- Near half of a toy microscope's hollow tilting arm. A matching far half meets it at y = 0.
- Positions (u forward, v up) in mm from the hinge axis.
- Far half's screw bosses: 5.6 across, 2.1 holes, ending 10 beyond y = 0, at (17, -2), (69.5, -12), (5, 82), (30, 94).
- Hinge: lug face at y = 12.5; 9 mm bush with 12.2 x 2.9 ears; 9.4 snap cap from outside, with 0.5 barbs 7.6 below the flank.
- Focus: 3.5 shaft at (-1, 31). Slider 38 wide, 27 long, front at u = 17.75, runs from v = 16 to 54; stage neck 12.4 wide.
- Head: 52.6 wide; screw at (66, 97.5) under a glued 7.84 cap, 6.55 hole at (52, 96.3).
- Lamps: 28.3 across at (72.5, 1), 14 at (20, 63), with 6 x 2 lugs. Two 5.8 square switches, under a 13 mm button at (-7, 66.8) and an 8 mm one at (14, 95.2).
- Two AA cells across the arm, 7.6 either side of (44, -10.5) on a line falling 24° forward, and their two contacts.
- Lug's horn pushes 300 N on the joint at (17, -2).
- 100,000 yearly.

Everything in the arm is laid in from the side, so this is an ABS moulding that opens at the middle plane, with 2 mm walls and every rib, tube and pocket along the pull.

The screw tubes run past the middle plane, and their ends slip 1.5 mm over the far half's bosses. That lines up the halves, and a 2.6 x 10 screw still bites 8 mm. At (17, -2) the tube also spans nearly the whole width of the lug, so it takes the horn's push, with a rib behind it.

The slider runs in a groove 38 mm long. Its closed ends are the focus stops: 38 - 27 = 11 mm of travel.

A 6.4 mm peg stands 5 mm out from the fork's face, enters the head and keeps it from turning on its screw. Pockets trap the lamps' lugs and the switches, so those need no screws. The battery contacts sit on 2 mm studs that are melted over, with ramps behind their leaves to take a dropped cell.

The part in CadQuery (millimetres):

```python
"""Near shell. x = u, y = v, and z is the brief's y, from the middle plane out to the flank.
LAMP, POD and PUSHES are set in the arm's own frame, where z is up; SIDE.inverse turns them into this one."""

import cadquery as cq
from math import radians, tan

WALL, RIB_T, DRAFT = 2, 1.4, 0.5
CLEAR = 2.9
BOSS = 5.6
SINK = 5.3
TILT = 68
LUG_R = 6.5
LUG_HALF = 12.5
LUG_PLAY = 0.3
FRONT, FOOT_TOP, AXIS = 20, 1, 72.5
ARM_OUTLINE = [(-7.8, -4.3, 7.5), (30.5, -19.8, 40), (46.5, -28.2, 6), (81.5, -23.8, 5), (93.5, FOOT_TOP, 3.5),
               (54, FOOT_TOP, 12), (FRONT, 16, 7), (FRONT, 76.5, 3), (31.5, 84.5, 8), (73.5, 90.5, 4), (72, 106.5, 4),
               (27, 103, 12), (-5.5, 83.5, 14), (-8.3, 49.5, 8), (-14, 42, 8), (-14, 24, 8), (-7.8, 17, 6)]
ARM_HALF, PRONG_HALF, WAIST_ANGLE = 30, 31, 53
WAIST = [(28, ARM_HALF), (61, 24.5), (104, PRONG_HALF)]  # half width along the waist's direction
FORK_U, FORK_HALF, BACK_SLOPE = 34, 26.3, 31
SHELL_SCREWS = [(17, -2), (69.5, -12), (5, 82), (30, 94)]
JOINT = 10  # the screw bosses meet this far inside the far shell
HEAD_SCREW, PRONG_FLOOR = (66, 97.5), 27.8
HEAD_PEG, HEAD_PEG_D = (52, 96.3), 6.4  # keys the head against turning
HEAD_CLEAR = 2.7
CHEEK = 15
HINGE_BORE = 9.6
HEAD_BORE = 8
WINDOW_ANGLE = 130
WINDOW_W = 3.2
LEDGE = 7.5
SLOT_W, SLOT_V = 13.2, (23.5, 72)
KNOB_AT = (-1, 31)
SHAFT_D = 3.5
GEAR_Y = 3
GEAR_W = 7.5
SLIDER_U = 17.75
SLIDER_W = 20
SLIDER_V = (20, 47)
LAND_H, GUIDE_PLAY = 1.4, 0.32  # lands behind the flanges run this close to the guide ribs, a little closer where the draft narrows the slot
FOCUS, BEARING_Y = (-4, 7), GEAR_Y + GEAR_W + 1.7  # the upper stop leaves 2 mm under the strong objective
LAMP_R = 13.7
LAMP_LUG = -5
POD_V = 63
POD_DIP = 8
POD_R = 7
POD_LUG = -9
LUG_W = 6
LUG_T = 2
SWITCH = 5.8
SWITCH_Z = -12.8
BUTTONS = {"Large button": (13, 13.5), "Small button": (8, 7)}  # diameter, height
BAY_AT = (44, -10.5)
BAY_ANGLE = -24
CELL_X = 7.6
BAY_D = 15.2
STRIP_T = 0.2
STRIP_W = 8
PEG_D = 2
PEG_X = 19.5
TERMINAL = [(-3.4, 6), (-3.4, 0), (2.5, 0), (PEG_X - CELL_X + 1.2, 3.4)]  # centre line: solder tag, root, leaf


def spot(x, y, z=0):
    """A place without a turn."""
    return cq.Location(cq.Vector(x, y, z))


def turn(axis, angle, at=(0, 0, 0)):
    """A place turned about one axis."""
    return cq.Location(cq.Vector(*at), cq.Vector(*axis), angle)


X, Y, Z = (1, 0, 0), (0, 1, 0), (0, 0, 1)
SIDE = turn(X, 90)
LAMP = spot(AXIS, 0, FOOT_TOP)
POD = turn(Y, 90 + POD_DIP, (FRONT, 0, POD_V))
PUSHES = [POD * turn(Y, 180, (0, 0, -27.3)), turn(Y, -BACK_SLOPE, (14, 0, 95.2))]
BAY = turn(Z, BAY_ANGLE, BAY_AT)


def placed(part, *places):
    """The part at each of those places."""
    return cq.Workplane(obj=cq.Compound.makeCompound([part.val().moved(p) for p in places]))


def outline(points):
    """A polygon; the third number rounds that corner."""
    face = cq.Face.makeFromWires(cq.Wire.makePolygon([cq.Vector(x, y, 0) for x, y, _ in points], close=True))
    for x, y, radius in points:
        corner = min(face.Vertices(), key=lambda v: (v.Center() - cq.Vector(x, y, 0)).Length)
        face = face.fillet2D(radius, [corner])
    return face.outerWire()


def turned(*points):
    """A section of (radius, z) revolved about z."""
    return cq.Workplane("XZ").polyline(points).close().revolve(360, (0, 0, 0), (0, 1, 0))


def post(d, z0, z1, draft=0):
    """A round post or pin, d across at z0, that narrows toward z1 by its draft."""
    return turned((0, z0), (d / 2, z0), (d / 2 - abs(z1 - z0) * tan(radians(draft)), z1), (0, z1))


def block(length, width, z0, z1, draft=0, radius=0):
    """A block of that size at z0, which narrows toward z1 by its draft."""
    grown = max(0, -abs(z1 - z0) * tan(radians(draft)))
    wide, narrow = (z1, z0) if grown else (z0, z1)
    section = cq.Sketch().rect(length + 2 * grown, width + 2 * grown)
    if radius:
        section = section.vertices().fillet(radius + grown)
    plane = cq.Plane((0, 0, wide), (1, 0, 0), (0, 0, narrow - wide))
    return cq.Workplane(plane).placeSketch(section).extrude(abs(z1 - z0), taper=abs(draft))


def flat(place):
    """A frame of the arm as the shells see it: its axis along y."""
    return SIDE.inverse * place * SIDE


def arm_body(inset=0):
    """One half of the arm with its waisted flank, less inset all round."""
    wire = outline(ARM_OUTLINE)
    if inset:
        wire = wire.offset2D(-inset)[0]
    waist = [(t, half - inset) for t, half in WAIST]
    flanks = (
        cq.Workplane("XY")
        .spline(waist, tangents=[(1, 0), (1, 0)])
        .lineTo(150, PRONG_HALF - inset)
        .lineTo(150, -1)
        .lineTo(-40, -1)
        .lineTo(-40, ARM_HALF - inset)
        .close()
        .extrude(150, both=True)
        .rotate((0, 0, 0), X, 90)
        .rotate((0, 0, 0), Z, WAIST_ANGLE)
    )
    body = cq.Workplane().add(wire).toPending().extrude(PRONG_HALF + 1, taper=0.75).intersect(flanks)
    if not inset:
        flank = [f for f in body.faces().vals() if f.normalAt().z > 0.5]
        edges = [e for f in flank for e in f.Edges()]
        body = body.newObject([e for e in edges if sum(e.isSame(g) for g in edges) == 1]).fillet(1.5)
    return body


def nest(length, width, z0, stop=0):
    """A pocket on a shell's flank that takes a lug or a switch; a rib in it ends at stop."""
    part = block(length + 2.4, width + 2.4, z0, PRONG_HALF, -DRAFT).cut(
        block(length + 0.2, width + 0.2, z0, PRONG_HALF, DRAFT)
    )
    if stop:
        part = part.union(block(length + 1, 1.2, stop, PRONG_HALF, -DRAFT))
    return part


def cap_windows():
    """Two slots in a hinge cheek: their ends catch the cap's barbs, and their sides key the bush."""
    window = block(2.6, WINDOW_W, LUG_HALF - 0.5, ARM_HALF - LEDGE, DRAFT)
    return placed(window, *[turn(Z, WINDOW_ANGLE + a) * spot(HINGE_BORE / 2 + 0.7, 0) for a in (0, 180)])


def arm_half():
    """What both shells have."""
    low, high = SLIDER_V[0] + FOCUS[0], SLIDER_V[1] + FOCUS[1]
    guide, tip = SLIDER_U - WALL - LAND_H - GUIDE_PLAY, SLIDER_W / 2 + 0.1
    middle = (low + high) / 2

    # ribs and bosses
    ribs = (
        block(7.2, high - low + 3, tip, PRONG_HALF, -DRAFT)
        .translate((guide + 1.6, middle, 0))  # slider guide with its two stops
        .cut(block(6, high - low + 0.1, tip, PRONG_HALF, DRAFT).translate((guide + 3, middle, 0)))
        .cut(block(8, high - low + 1, tip, tip + 2.2, 25).translate((guide + 3, middle, 0)))  # lead-in for the guide springs
        .union(post(7, BEARING_Y, PRONG_HALF, -DRAFT).translate((*KNOB_AT, 0)))  # shaft bearing
        .union(
            block(RIB_T, 12, 0, PRONG_HALF, -DRAFT).translate((KNOB_AT[0] - 6.5, KNOB_AT[1], 0))
        )  # keeps the wires from the pinions
        .union(post(2 * LUG_R, LUG_HALF + LUG_PLAY, PRONG_HALF, -DRAFT))  # hinge cheek
        .union(
            placed(block(13.6, RIB_T, 0, PRONG_HALF, -DRAFT), turn(Z, -TILT, SHELL_SCREWS[0]) * spot(9, 0))
        )  # backs the screw tube that the lug's horn meets at full tilt
        .union(placed(nest(LUG_W, LUG_T, LAMP_R + 1.2), flat(LAMP * spot(0, 0, LAMP_LUG + LUG_T / 2))))
        .union(placed(nest(LUG_W, LUG_T, POD_R + 0.5), flat(POD * spot(0, 0, POD_LUG + LUG_T / 2))))
        .union(
            placed(
                nest(SWITCH, SWITCH, 1.4, SWITCH / 2 + 0.15),
                *[flat(p * spot(0, 0, SWITCH_Z + SWITCH / 2)) for p in PUSHES],
            )
        )
        .union(block(3.4, 26, 0, PRONG_HALF, -DRAFT).translate((FORK_U, 95, 0)))  # wall behind the head
        .union(post(12.5, FORK_HALF - 1, PRONG_HALF).translate((*HEAD_SCREW, 0)))
        .union(placed(block(2 * CELL_X + BAY_D + 2.4, BAY_D + 2.4, 0, PRONG_HALF, -DRAFT, BAY_D / 2), BAY))
        .cut(placed(block(2 * CELL_X + BAY_D, BAY_D, 0, PRONG_HALF, DRAFT, BAY_D / 2 - 1.2), BAY))
        .intersect(arm_body(WALL / 2))
    )

    # room for the lug
    lug = [(turn(Z, -TILT) * spot(-LUG_R - 0.2, v)).toTuple()[0][:2] for v in (3, -14)]
    lug_room = (
        cq.Workplane()
        .polyline([(0, 0), *lug, (9.8, -18), (8.8, -4)])
        .close()
        .extrude(LUG_HALF + LUG_PLAY, taper=DRAFT)
    )

    part = (
        arm_body()
        .cut(arm_body(WALL))
        .union(ribs)
        .cut(block(50, 40, 0, FORK_HALF, DRAFT).translate((FORK_U + 25, 95, 0)))
        .cut(block(6, SLOT_V[1] - SLOT_V[0], 0, SLOT_W / 2, 1).translate((FRONT, sum(SLOT_V) / 2, 0)))
        .cut(lug_room)
        .cut(placed(post(2 * LAMP_R + 1.4, -2.8, 1), SIDE.inverse * LAMP))
        .cut(placed(post(2 * POD_R + 0.3, -3.5, 1.5), SIDE.inverse * POD))
    )
    for push, (d, _) in zip(PUSHES, BUTTONS.values()):
        part = part.cut(placed(post(d + 0.5, -3, 1), SIDE.inverse * push))
        part = part.cut(placed(post(5.6, SWITCH_Z + SWITCH, -3), SIDE.inverse * push))
    return (
        part.cut(post(SHAFT_D + 0.2, BEARING_Y, PRONG_HALF, -DRAFT).translate((*KNOB_AT, 0)))
        .cut(post(HINGE_BORE, ARM_HALF, CHEEK + 4, DRAFT))
        .cut(post(HEAD_CLEAR, 0, PRONG_HALF).translate((*HEAD_SCREW, 0)))
        .cut(post(HEAD_BORE, PRONG_HALF, PRONG_FLOOR, DRAFT).translate((*HEAD_SCREW, 0)))
        .union(post(HEAD_PEG_D, FORK_HALF - 4.5, PRONG_HALF - 1, -DRAFT).translate((*HEAD_PEG, 0)))
        .union(post(HEAD_PEG_D, FORK_HALF - 4.5, FORK_HALF - 5, 30).translate((*HEAD_PEG, 0)))  # lead-in
        .cut(post(HEAD_PEG_D - 2.4, FORK_HALF - 5, PRONG_HALF - WALL, DRAFT).translate((*HEAD_PEG, 0)))
    )


def peg(staked):
    """A stud that holds a contact, before or after its head is melted down."""
    if staked:
        return turned((0, -0.5), (PEG_D / 2, -0.5), (PEG_D / 2, STRIP_T), (1.7, STRIP_T), (1.7, STRIP_T + 1), (0, STRIP_T + 1))
    return post(PEG_D, -0.5, STRIP_T + (3.4 / PEG_D) ** 2)


def anvil(root, tip):
    """Two ramps close behind a contact's leaf, which take a knock of the cell before the leaf yields."""
    ramp = (
        cq.Workplane("XZ")
        .polyline([(root[0] + 1, 0), (tip[0], 0), (tip[0], tip[1] - 0.3)])
        .close()
        .extrude(1.2)
    )
    return placed(ramp, spot(0, -1.4), spot(0, 2.6))


staked = True  # as assembled; False gives the studs as moulded

screws = [spot(*p) for p in SHELL_SCREWS]

# screw tubes
tubes = (
    placed(post(8, 0, PRONG_HALF, -DRAFT), *screws)
    .union(placed(block(4.6, 2.4, 0, PRONG_HALF, -DRAFT), turn(Z, BACK_SLOPE, SHELL_SCREWS[2]) * spot(0, 4.2)))
    .intersect(arm_body(WALL / 2))
)

studs = [BAY * turn(Z, a) * turn(X, 180, (-PEG_X, 0, ARM_HALF - WALL)) for a in (0, 180)]

result = (
    arm_half()
    .union(tubes)
    .union(placed(post(7.9, 0, -JOINT - 1.5, DRAFT), *screws))
    .cut(placed(post(SINK - 0.2, WALL - JOINT, PRONG_HALF, -DRAFT), *screws))
    .cut(placed(post(CLEAR, -JOINT, 0), *screws))
    .cut(placed(post(BOSS + 0.25, -JOINT - 2, -JOINT), *screws))
    .cut(post(HINGE_BORE - 0.3, CHEEK + 4, LUG_HALF, DRAFT))  # the bush slides in this
    .cut(cap_windows())
    # ways for the terminals, and their studs
    .cut(placed(block(2 * PEG_X - 2, STRIP_W + 0.8, 0, ARM_HALF - WALL, DRAFT), BAY))
    .union(placed(peg(staked), *studs))
    .union(placed(anvil(*TERMINAL[2:]), *studs))
)
```
